Two folding blades and a motor meet in this part, the lower half of a drone's propeller hub. Heights are from the motor's face.

- Motor: a 4 mm pilot, 3 mm high, and two M3 threads 12 mm apart.
- Blades: each pivots 22 mm from the shaft's axis, on an 8.15 mm hole in a root 20 mm wide and 5 mm thick. Its inner end reaches to 12.6 mm from the axis. Blades fold about 90° each way and must stop there.
- Each blade's stack of disc spring, two washers and root is 7.2 mm high when compressed.
- A top plate closes the stack. It has 8 mm sockets, 1.2 mm deep, over both pivots, and is held by an M3 screw in each.
- Loads at 5,300 rpm: about 760 N outward from each blade, 50 N lift, 1.5 N m.
- It must run true, outdoors.
- 480 a year.

Balance comes first, so posts, stop block and holes are milled from 6061 in one set-up and run true to each other.

The blades' pull sets the posts. At 7.92 mm across they turn freely in the roots. Even as a plain cantilever, 760 N at 3.9 mm above the base gives 3.0 N m on 48 mm³, or 62 MPa, and the top plate supports the far end as well. A 0.5 mm fillet at the foot eases the stress there.

- Each post rises 8.4 mm above the 4 mm base: 7.2 mm for the stack and 1.2 mm into the top plate. The plate's screws are therefore tightened on metal, and the spring alone sets the blade's friction.
- A centre block, 23.6 mm long, stops the folded blades. It leaves 0.8 mm to each root. Its pocket gives access to the motor screws.
- The 4.02 mm bore is a slip fit on the pilot once anodised.

The model, in OpenSCAD:

```openscad
// Propeller hub.

$fn = 96;

CLEAR_M3 = 3.4;  // ISO 273 medium clearance hole
LEAD_IN = 0.4;
PIVOT_X = 22;
PIVOT_BORE = 3;
POST_D = 8;
POST_FIT = 0.08;
POST_BLEND = 0.5;
POST_SEAT = 1.2;
HUB_W = 22;
HUB_BASE = 4;
HUB_STOP = 11.8;
HUB_SCREW_X = 6;
HUB_BORE = 4.02;  // once anodised, a slip fit on the motor's 4 mm pilot
BLADE_ROOT_T = 5;
WASHER_T = 0.8;
SPRING_H = 0.6;
BLADE_Z = HUB_BASE + SPRING_H + WASHER_T + BLADE_ROOT_T / 2;
HUB_H = BLADE_Z + BLADE_ROOT_T / 2 + WASHER_T;
POCKET_R = 3.2;
eps = 0.01;

module bore(x, d, depth) {
    translate([x, 0, -eps])
        cylinder(d = d, h = depth + 2 * eps);
}

module base() {
    linear_extrude(HUB_BASE)
        hull()
            for (x = [-PIVOT_X, PIVOT_X])
                translate([x, 0]) circle(d = HUB_W);
}

// stops the folded blades
module stop() {
    difference() {
        translate([-HUB_STOP, -HUB_W / 2, 0])
            cube([2 * HUB_STOP, HUB_W, HUB_H - 0.2]);
        translate([0, 0, HUB_BASE])
            linear_extrude(HUB_H - HUB_BASE)
                offset(r = POCKET_R) offset(delta = -POCKET_R)
                    square([2 * HUB_SCREW_X + 7, HUB_W - 6], center = true);
    }
}

// A pivot post with a blended root and a chamfered tip, sunk into the base
module post() {
    r = (POST_D - POST_FIT) / 2;
    top = HUB_H + POST_SEAT;
    rotate_extrude()
        polygon(concat(
            [[0, HUB_BASE / 2], [r + POST_BLEND, HUB_BASE / 2]],
            [for (i = [0 : 24])
                let (a = 270 - i * 90 / 24)
                [r + POST_BLEND + POST_BLEND * cos(a),
                 HUB_BASE + POST_BLEND + POST_BLEND * sin(a)]],
            [[r, top - LEAD_IN], [r - LEAD_IN, top], [0, top]]
        ));
}

difference() {
    union() {
        difference() {
            base();
            bore(0, HUB_BORE, HUB_BASE);
            for (x = [-HUB_SCREW_X, HUB_SCREW_X])
                bore(x, CLEAR_M3, HUB_BASE);
        }
        difference() {
            stop();
            bore(0, HUB_BORE, HUB_BASE);
            for (x = [-HUB_SCREW_X, HUB_SCREW_X])
                bore(x, CLEAR_M3, HUB_BASE);
        }
        for (x = [-PIVOT_X, PIVOT_X])
            translate([x, 0, 0]) post();
    }
    for (x = [-PIVOT_X, PIVOT_X])
        bore(x, PIVOT_BORE, HUB_H + POST_SEAT);
}
```
